Tub of a pool robot that carries every other unit, in chlorinated water; 20,000 a year. Datum: robot centre, x across, z from the floor, mm.
- Motor unit: 4.2 screws at (±162, ±36), seat z 32.
- Drive bearings 37 x 7 from x ±176.8, z 105; up to 250 N.
- Guide bearings, bore 10, x ±195 to ±203, y ±65, z 95; up to 290 N in a jam.
- Side covers: 4.2 screws on the guide bearings' axes and into 9.6 round ends at (±203, ±110, 37).
- Dome screws (±147, ±157), z 184; bumper screws (±214, ±94), z 146.
- Handle pivots: M6, z 212, friction face x ±185; 140 N upward each.
- Bottom plate at z 19: 3.5 screws (±158, ±112), (±60, ±69); its two intake necks, 208 x 24 at y ±109, rise through the floor.
- Roller supports: tenons 14 x 3 at y ±137.5, up to z 41.
- Foam blocks inside: screws (±94, 84) on the side walls.
- Right wall: cable holes 20 and 13 at y 24 and -30, z 150.5.
- Drains: 30 cm² a side, below z 60; each flap hangs from 2.9 screws at y 0 and ±42, z 64.
- Brushes, radius 51, turn about y ±202, z 51.

Everything bolts to this part, so I make it one ABS injection moulding: a 3 mm tub that opens upward with 1° of draft. Two slides form the side walls with their posts, seats and holes.

The guide posts are the most loaded. In a jam 290 N acts about 22 mm from the wall, so the 12.6 mm root sees some 32 MPa before the cover, screwed to the post's end, takes its share. A plain 3 mm wall round that root is far weaker: the same 6.4 N m bends it to about 100 MPa, and ABS yields near 40. I can't count on the cover to take off that much. Six ribs, 2.4 mm thick and 20 mm long, therefore run from each guide post's root out over the wall. At the post they are 10 mm high. There the most loaded rib, with its strip of wall, takes a third of the moment at most: 2.1 N m on a section modulus of about 81 mm³, or 26 MPa. Past their ends the load has spread from 6.3 to 26.3 mm from the axis, so the plain wall sees about 100 x 6.3 / 26.3 = 24 MPa. The ribs fall to 4 mm at their ends, which keeps them clear of the guide wheel, and of the track when it wanders 3 mm toward the wall.

Moulded bores aren't accurate enough to press a bearing into. Each drive seat therefore stands 0.25 mm clear of the ring, and eight small ribs crush to hold it. The guide posts do the same inside their rings.

Four ribs, 2.4 mm thick, run from each handle pivot down to the drive bearing's seat, so the lifting force doesn't bend the thin wall. Each drain is nine panes of 12 x 28 mm with 2 mm bars, which support a flap. The end walls lean outward as they rise, which leaves room for the brushes below. A shelf at each end closes the gap to the dome, so the pump draws through the intakes.

The model, in FreeCAD:

```python
"""Chassis."""

import math
import FreeCAD as App
import Part
from FreeCAD import Vector

DRAFT = 1
WALL = 2.5
FAR = 600
BIG_PILOT = 3.3
BIG_CLEAR = 4.6
BIG_BOSS = 9
MID_PILOT = 2.8
MID_BOSS = 7.5
SMALL_PILOT = 2.3
SMALL_BOSS = 6.5
SUPPORT_T = 4
TENON_Y, TENON_W, TENON_T, TENON_TOP = 137.5, 14, 3, 41
TRACK_X = 187
DRIVE_Z, GUIDE_Y, GUIDE_Z = 105, 65, 95
GUIDE_SEAT_X = 195
GUIDE_RIBS, GUIDE_RIB_T, GUIDE_RIB_R, GUIDE_RIB_H = 6, 2.4, (6.3, 26.3), (10, 4)  # radius and height at the post and at the ribs' ends; the track can wander to x = 184
GUIDE_BEARING = (10, 26, 8)  # 6000: bore, outside, width
DRIVE_BEARING = (25, 37, 7)  # 6805
SEAT_GAP, CRUSH_RIBS, CRUSH_D = 0.25, 8, 1.6  # a bearing's seat stands clear of the ring, and holds it by ribs
CRUSH = 0.04  # the ribs are drawn as the ring has crushed them; before that they stand 0.2 into it
DRIVE_SEAT_X = 176.8
LOW_SCREW_Y = 110
LOW_SCREW_Z = 37
POST_END_X = 203
POST_TIP_D = 9.6
COVER_SCREWS = [(s * y, z) for y, z in ((GUIDE_Y, GUIDE_Z), (LOW_SCREW_Y, LOW_SCREW_Z)) for s in (1, -1)]
TUB_WALL, TUB_X, TUB_Z = 3, 176, 19
TUB_ROWS = [(TUB_Z, 138, 14), (55, 146, 18), (95, 159, 27), (135, 174, 37), (175, 181, 43), (228, 183, 45)]
FLOOR_WINDOW = (140, 79, 129)  # half width, from y, to y
PLATE_T = 3
CUP_D = 8
CUP_DEEP = 3.3
PLATE_SCREWS = [(sx * x, sy * y) for x, y in ((158, 112), (60, 69)) for sx in (1, -1) for sy in (1, -1)]
DRAIN_X, DRAIN_Z, DRAIN_H, DRAIN_PANES, DRAIN_PANE, DRAIN_BAR = 182, 42.5, 28, 9, 12, 2  # 60 cm2 in the two side walls: 15 litres run out in 5 s
DRAIN_LAP = 3
DRAIN_SCREW_Y = 42
DRAIN_SCREW_Z = 64
PIVOT_RIBS, PIVOT_RIB_PITCH, PIVOT_RIB_T, PIVOT_RIB_X, PIVOT_RIB_Z = 4, 6, 2.4, (185, 190), (143, 194)  # they carry the handle's pull down to the drive bearing's seat
EAR_X, EAR_Y, EAR_Z, EAR_W = 214, 94, 146, 20
RIM_GAP, SHELF_X, SHELF_Y = 0.15, 125, (180.5, 186.3)  # the shelves' reach at their ends and in the middle
FOAM_Y = 94
FOAM_Z = 84
SKIRT = [(0, 222), (50, 216), (92, 203), (130, 185), (158, 174)]
DOME_SCREW_X, DOME_SCREW_Y, DOME_SEAT_Z = 147, 157, 184
LEAD_Y = -30
LEAD_HOLE = 13
PIVOT_Z = 212
EYE_X = 186.5
M6_WASHER = (6.4, 12, 1.6)  # ISO 7089, under the pivot bolt's head: bore, outside, thickness
PIVOT_BOSS_D = 19
PIVOT_SEAT_X = 179
BOLT_D = 6
BOLT_AF = 10
WASHER_T = 1.5
BOX_Z0 = 36
LID_T = 4
UNIT_SCREWS = [(sx * 162, sy * 36) for sx in (1, -1) for sy in (1, -1)]
CABLE_Y = 24
CABLE_HOLE = 20
PORT_Z = 150.5
CORNERS = [(1, 1), (-1, 1), (-1, -1), (1, -1)]
SLOPE = math.tan(math.radians(DRAFT))
UP = Vector(0, 0, 1)


def across(x, y=0, z=0):
    """A place whose z points to the right."""
    return App.Placement(Vector(x, y, z), App.Rotation(Vector(0, 1, 0), 90)).toMatrix()


def both_ends(shapes):
    """The shapes, and their copies half a turn around the middle of the robot."""
    return shapes + [s.rotated(Vector(), UP, 180) for s in shapes]


def peg(d, h, draft=DRAFT):
    """A round boss or core pin, d across at z = 0, that narrows toward z = h."""
    tip = d / 2 - abs(h) * math.tan(math.radians(draft))
    if h < 0:
        return Part.makeCone(tip, d / 2, -h, Vector(0, 0, h))
    return Part.makeCone(d / 2, tip, h)


def pilot(d, depth):
    """The hole for a thread-forming screw, from z = 0."""
    return peg(d + 0.1, depth, 0.7)


def bore(d, z0, z1):
    return Part.makeCylinder(d / 2, z1 - z0, Vector(0, 0, z0))


def outline(x0, x1, y0, y1, z, r=0):
    """A rectangle at z, with corners of radius r."""
    if not r:
        return Part.makePolygon([Vector(x0, y0, z), Vector(x1, y0, z), Vector(x1, y1, z), Vector(x0, y1, z), Vector(x0, y0, z)])
    arcs = []
    for k, (sx, sy) in enumerate(CORNERS):
        center = Vector((x0 + x1) / 2 + sx * ((x1 - x0) / 2 - r), (y0 + y1) / 2 + sy * ((y1 - y0) / 2 - r), z)
        arcs.append(Part.makeCircle(r, center, UP, 90 * k, 90 * k + 90))
    edges = []
    for k in range(-1, 3):
        before, arc = arcs[k - 1], arcs[k]
        edges += [Part.makeLine(before.valueAt(before.LastParameter), arc.valueAt(arc.FirstParameter)), arc]
    return Part.Wire(edges)


def pad(x0, x1, y0, y1, z0, z1, r=0, draft=0):
    """A rectangle at z0, drawn out to z1; it narrows by the draft on the way."""
    start = outline(x0, x1, y0, y1, z0, r)
    if not draft:
        return Part.Face(start).extrude(Vector(0, 0, z1 - z0))
    d = abs(z1 - z0) * math.tan(math.radians(draft))
    end = outline(x0 + d, x1 - d, y0 + d, y1 - d, z1, r - d if r else 0)
    return Part.makeLoft([start, end], True, True)


def prism(points, depth):
    """An outline in x and z, drawn out by the depth to both sides of y = 0."""
    wire = Part.makePolygon([Vector(x, -depth, z) for x, z in points + points[:1]])
    return Part.Face(wire).extrude(Vector(0, 2 * depth, 0))


def both_sides(half):
    """Points that start on the middle line, with their mirror images before them."""
    return [(-p[0], *p[1:]) for p in half[:0:-1]] + half


def crush_ribs(d, z0, z1, outward):
    """The ribs that hold a bearing ring whose seat is d across: on a shaft (1) or in a bore (-1)."""
    r = d / 2 + outward * (CRUSH - CRUSH_D / 2)
    rib = Part.makeCylinder(CRUSH_D / 2, z1 - z0, Vector(-outward * r, 0, z0))  # its seam is on the buried side
    return [rib.rotated(Vector(), UP, (k + 0.5) * 360 / CRUSH_RIBS) for k in range(CRUSH_RIBS)]


def under_skirt(lift=0):
    """All that lies below the dome's lower edge."""
    (end, low) = SKIRT[-1]
    curve = Part.BSplineCurve()
    curve.interpolate([Vector(-FAR, y, z + lift) for y, z in both_sides(SKIRT)])
    rest = [(end, low + lift), (FAR, low + lift), (FAR, -FAR), (-FAR, -FAR), (-FAR, low + lift), (-end, low + lift)]
    lines = Part.makePolygon([Vector(-FAR, y, z) for y, z in rest])
    return Part.Face(Part.Wire([curve.toShape()] + lines.Edges)).extrude(Vector(2 * FAR, 0, 0))


DOME_SCREWS = [(sx * DOME_SCREW_X, sy * DOME_SCREW_Y) for sx, sy in CORNERS]
CUP_SEAT = TUB_Z - PLATE_T + CUP_DEEP
CUP_TOP = CUP_SEAT + WALL
DRAIN_HALF = (DRAIN_PANES * (DRAIN_PANE + DRAIN_BAR) - DRAIN_BAR) / 2 + DRAIN_LAP
DRAIN_SCREWS = [(y, DRAIN_SCREW_Z) for y in (-DRAIN_SCREW_Y, 0, DRAIN_SCREW_Y)]


def tub_x(z):
    return TUB_X + (z - TUB_Z) * SLOPE


def tub_body(inset=0):
    rows = []
    for k, (z, half, radius) in enumerate(TUB_ROWS):
        x, y = tub_x(z) - inset, half - inset * 1.04
        rows.append(outline(-x, x, -y, y, z + inset * (k in (0, len(TUB_ROWS) - 1)), radius - inset))
    return Part.makeLoft(rows, True, False, False, 8)


def tub_cores():
    """What the mould forms from below: the hollows of the dome posts, the sockets of the centre supports, the pilot holes."""
    cores = [peg(5.5, -90, -DRAFT).translated(Vector(x, y, DOME_SEAT_Z - 18)) for x, y in DOME_SCREWS]
    cores += both_ends([
        pad(-TENON_W / 2 - 0.5, TENON_W / 2 + 0.5, TENON_Y - TENON_T / 2 - 0.45, TENON_Y + TENON_T / 2 + 0.45, TUB_Z - 1, TENON_TOP + 0.2, draft=0.6),
        pad(-SUPPORT_T / 2 - 0.45, SUPPORT_T / 2 + 0.45, TENON_Y, TENON_Y + 15, TUB_Z - 1, TENON_TOP + 0.2, draft=0.6),
    ])
    for x, y in PLATE_SCREWS:
        place = Vector(x, y, CUP_TOP)
        cores.append(peg(CUP_D + 2 * WALL + 0.4, TUB_Z - 1 - CUP_TOP, -DRAFT).translated(place))
        cores.append(pilot(MID_PILOT, 8.5).translated(place))
    return cores


def ear():
    """A channel that tapers toward its tip."""
    ends = []
    for x, half, rib, deep, thick in ((TUB_X, EAR_W / 2, 3, 13, 3.8), (EAR_X + 7, EAR_W / 2 - 0.6, 1.8, 4, 3)):
        side = [(half, 0), (half, -deep), (half - rib, -deep), (half - rib, -thick)]
        points = side + [(-y, z) for y, z in side[::-1]]
        ends.append(Part.makePolygon([Vector(x, y, z) for y, z in points + points[:1]]))
    return Part.makeLoft(ends, True, True)


def shelf():
    """Closes the gap between the tub's end wall and the dome, so that the pump draws through the intakes."""
    (end, middle), top = SHELF_Y, SKIRT[-1][1] - RIM_GAP
    arc = Part.Arc(Vector(-SHELF_X, end, top), Vector(0, middle, top), Vector(SHELF_X, end, top)).toShape()
    lines = Part.makePolygon([Vector(SHELF_X, end, top), Vector(SHELF_X, end - 2, top), Vector(-SHELF_X, end - 2, top), Vector(-SHELF_X, end, top)])
    return Part.Face(Part.Wire([arc] + lines.Edges)).extrude(Vector(0, 0, -WALL))


def pivot_ribs():
    (shallow, deep), (low, high), foot = PIVOT_RIB_X, PIVOT_RIB_Z, DRIVE_Z + DRIVE_BEARING[1] / 2 - 3
    edge = [(TUB_X, PIVOT_Z - 1), (shallow, PIVOT_Z - 2), (shallow, high + 2), (deep, high - 4), (deep, low + 20), (shallow, low), (shallow, foot + 10), (shallow - 2, foot), (TUB_X, foot - 1)]
    limit = prism(edge, PIVOT_RIBS * PIVOT_RIB_PITCH)
    rib = pad(-PIVOT_Z - 5, 5 - foot - 10, -PIVOT_RIB_T / 2, PIVOT_RIB_T / 2, 0, deep - TUB_X, draft=0.6)
    return [rib.transformed(across(TUB_X, (k - (PIVOT_RIBS - 1) / 2) * PIVOT_RIB_PITCH)).common(limit) for k in range(PIVOT_RIBS)]


def guide_ribs():
    """They spread a guide post's load over the wall. The post's axis is z, measured from the middle of the robot."""
    (root, end), (high, low) = GUIDE_RIB_R, [tub_x(GUIDE_Z) + h for h in GUIDE_RIB_H]
    edge = [(root - 3, TUB_X - 1), (end + 1, TUB_X - 1), (end + 1, low), (end, low), (root, high), (root - 3, high)]
    rib = pad(root - 2, end, -GUIDE_RIB_T / 2, GUIDE_RIB_T / 2, TUB_X, high + 1, draft=0.6).common(prism(edge, GUIDE_RIB_T))
    return [rib.rotated(Vector(), UP, (k + 0.5) * 360 / GUIDE_RIBS) for k in range(GUIDE_RIBS)]  # none points straight down, at the drain flap


FOAM_SCREWS = [(FOAM_Y, FOAM_Z), (-FOAM_Y, FOAM_Z)]


def tub_ports():
    """The holes of the right wall."""
    seat = bore(DRIVE_BEARING[1] + 2 * SEAT_GAP, DRIVE_SEAT_X, TRACK_X)
    seat = seat.cut(crush_ribs(DRIVE_BEARING[1], DRIVE_SEAT_X, DRIVE_SEAT_X + DRIVE_BEARING[2] - 1, -1))
    ports = [s.transformed(across(0, 0, DRIVE_Z)) for s in (seat, bore(DRIVE_BEARING[1] - 4, TUB_X - 3, TRACK_X))]
    for y, z in FOAM_SCREWS:
        ports.append(pilot(BIG_PILOT, TUB_X - TRACK_X).transformed(across(TRACK_X - 3, y, z)))
    for y, z in COVER_SCREWS:
        ports.append(pilot(BIG_PILOT, TUB_X + 2 - POST_END_X).transformed(across(POST_END_X + 0.1, y, z)))
    pane = pad(-DRAIN_H / 2, DRAIN_H / 2, -DRAIN_PANE / 2, DRAIN_PANE / 2, 0, DRAIN_X - TUB_X + TUB_WALL + 1, 1, -0.6)
    for k in range(DRAIN_PANES):
        y = (k - (DRAIN_PANES - 1) / 2) * (DRAIN_PANE + DRAIN_BAR)
        ports.append(pane.transformed(across(TUB_X - TUB_WALL - 0.5, y, DRAIN_Z)))
    for y, z in DRAIN_SCREWS:
        ports.append(pilot(SMALL_PILOT, TUB_X - TUB_WALL - DRAIN_X).transformed(across(DRAIN_X + 0.1, y, z)))
    ports.append(bore(BOLT_D + 0.3, PIVOT_SEAT_X - 0.1, EYE_X).transformed(across(0, 0, PIVOT_Z)))
    r, z = BIG_CLEAR / 2, EAR_Z - 5
    for y in (EAR_Y, -EAR_Y):  # slots, open at the ears' tips
        arc = Part.Arc(Vector(EAR_X, y + r, z), Vector(EAR_X - r, y, z), Vector(EAR_X, y - r, z)).toShape()
        lines = Part.makePolygon([Vector(EAR_X, y - r, z), Vector(EAR_X + 10, y - r, z), Vector(EAR_X + 10, y + r, z), Vector(EAR_X, y + r, z)])
        ports.append(Part.Face(Part.Wire([arc] + lines.Edges)).extrude(Vector(0, 0, 6)))
    return ports


def bolt_pocket():
    """Keeps the head of the pivot bolt from turning; its washer drops into the wider slot behind."""
    _, washer, thick = M6_WASHER
    return [
        pad(x0, x1, -width / 2 - 0.15, width / 2 + 0.15, PIVOT_Z - washer / 2 - 0.15, PIVOT_Z + 15)
        for x0, x1, width in ((TUB_X - 2, PIVOT_SEAT_X, BOLT_AF), (PIVOT_SEAT_X - 0.3, PIVOT_SEAT_X + thick, washer))
    ]


def cable_ports():
    """Each is wide enough for the plug on its cable."""
    return [bore(hole, TUB_X - 2, TUB_X + 5).transformed(across(0, y, PORT_Z)) for y, hole in ((CABLE_Y, CABLE_HOLE), (LEAD_Y, LEAD_HOLE))]


bearing_d, wall_x = DRIVE_BEARING[1], tub_x(DRIVE_Z)

inside = []
for x, y in PLATE_SCREWS:
    inside.append(peg(MID_BOSS + 0.4, 10.5).translated(Vector(x, y, CUP_TOP)))
    inside.append(peg(CUP_D + 4 * WALL, WALL + 1).translated(Vector(x, y, CUP_TOP - 1)))
for x, y in UNIT_SCREWS:
    inside.append(peg(BIG_BOSS, TUB_Z + 1 - BOX_Z0 + LID_T, -DRAFT).translated(Vector(x, y, BOX_Z0 - LID_T)))
inside += both_ends([pad(-TENON_W / 2 - 2.6, TENON_W / 2 + 2.6, TENON_Y - 4.2, TENON_Y + 8, TUB_Z + 1, TENON_TOP + 3, draft=DRAFT)])

drive_boss = peg(bearing_d + 6, DRIVE_SEAT_X + DRIVE_BEARING[2] - wall_x + 1.5)
drive_boss = drive_boss.rotated(Vector(), UP, 172)  # the seam lies under a pivot rib
side = [drive_boss.transformed(across(wall_x - 1.5, 0, DRIVE_Z))]
for y, z in COVER_SCREWS:
    if z == GUIDE_Z:
        post = [peg(12.6, GUIDE_SEAT_X - TUB_X).translated(Vector(0, 0, TUB_X))]
        post += guide_ribs()
        post.append(bore(GUIDE_BEARING[0] - 2 * SEAT_GAP, TUB_X, POST_END_X - 0.1))
        post += crush_ribs(GUIDE_BEARING[0], GUIDE_SEAT_X, POST_END_X - 1.5, 1)
    else:
        post = [
            Part.makeCone(POST_TIP_D / 2 + 0.5, POST_TIP_D / 2, POST_END_X - 0.6 - TUB_X + 1, Vector(0, 0, TUB_X - 1)),
            Part.makeCone(POST_TIP_D / 2, POST_TIP_D / 2 - 0.6, 0.6, Vector(0, 0, POST_END_X - 0.6)),
        ]
    side.append(post[0].multiFuse(post[1:]).transformed(across(0, y, z)))
# seat of the drain flap
side.append(pad(-DRAIN_H / 2 - DRAIN_LAP, DRAIN_H / 2 + DRAIN_LAP, -DRAIN_HALF, DRAIN_HALF, 0, TUB_X - DRAIN_X - 1, 2, -DRAFT).transformed(across(DRAIN_X, 0, DRAIN_Z)))
for y, z in DRAIN_SCREWS:
    side.append(pad(-SMALL_BOSS / 2, SMALL_BOSS - 1, -SMALL_BOSS / 2, SMALL_BOSS / 2, 0, TUB_X - DRAIN_X - 1, 2, -DRAFT).transformed(across(DRAIN_X, y, z)))
side += pivot_ribs()
side.append(peg(PIVOT_BOSS_D, EYE_X - WASHER_T + 0.2 - tub_x(PIVOT_Z) + 1.5).transformed(across(tub_x(PIVOT_Z) - 1.5, 0, PIVOT_Z)))
for y, z in FOAM_SCREWS:
    side.append(peg(BIG_BOSS, 8).transformed(across(tub_x(z) - 1.5, y, z)))
for y in (EAR_Y, -EAR_Y):  # ears that carry the bumper
    side.append(ear().translated(Vector(0, y, EAR_Z)))

room = tub_body(TUB_WALL).cut(inside)

middle_of_wall = tub_body(TUB_WALL / 2)  # the dome posts run down into the wall and end there
posts = [peg(BIG_BOSS + 0.5, -115, -DRAFT).translated(Vector(x, y, DOME_SEAT_Z)).common(middle_of_wall) for x, y in DOME_SCREWS]

tub = tub_body().common(under_skirt(-RIM_GAP))
tub = tub.multiFuse(both_ends(side + [shelf()]))
tub = tub.cut(room)
tub = tub.multiFuse(posts)
tub = tub.cut(tub_cores())
half, y0, y1 = FLOOR_WINDOW
tub = tub.cut(both_ends([pad(-half, half, y0, y1, TUB_Z - 1, TUB_Z + TUB_WALL + 1, 8)]))
tub = tub.cut(both_ends(tub_ports()))
tub = tub.cut(both_ends(bolt_pocket()))
tub = tub.cut(cable_ports())
tub = tub.cut([pilot(BIG_PILOT, -15.5).translated(Vector(x, y, DOME_SEAT_Z)) for x, y in DOME_SCREWS])
tub = tub.cut([pilot(BIG_PILOT, TUB_Z + TUB_WALL + 0.1 - BOX_Z0 + LID_T).translated(Vector(x, y, BOX_Z0 - LID_T)) for x, y in UNIT_SCREWS])

result = tub.removeSplitter()
Part.show(result)
```
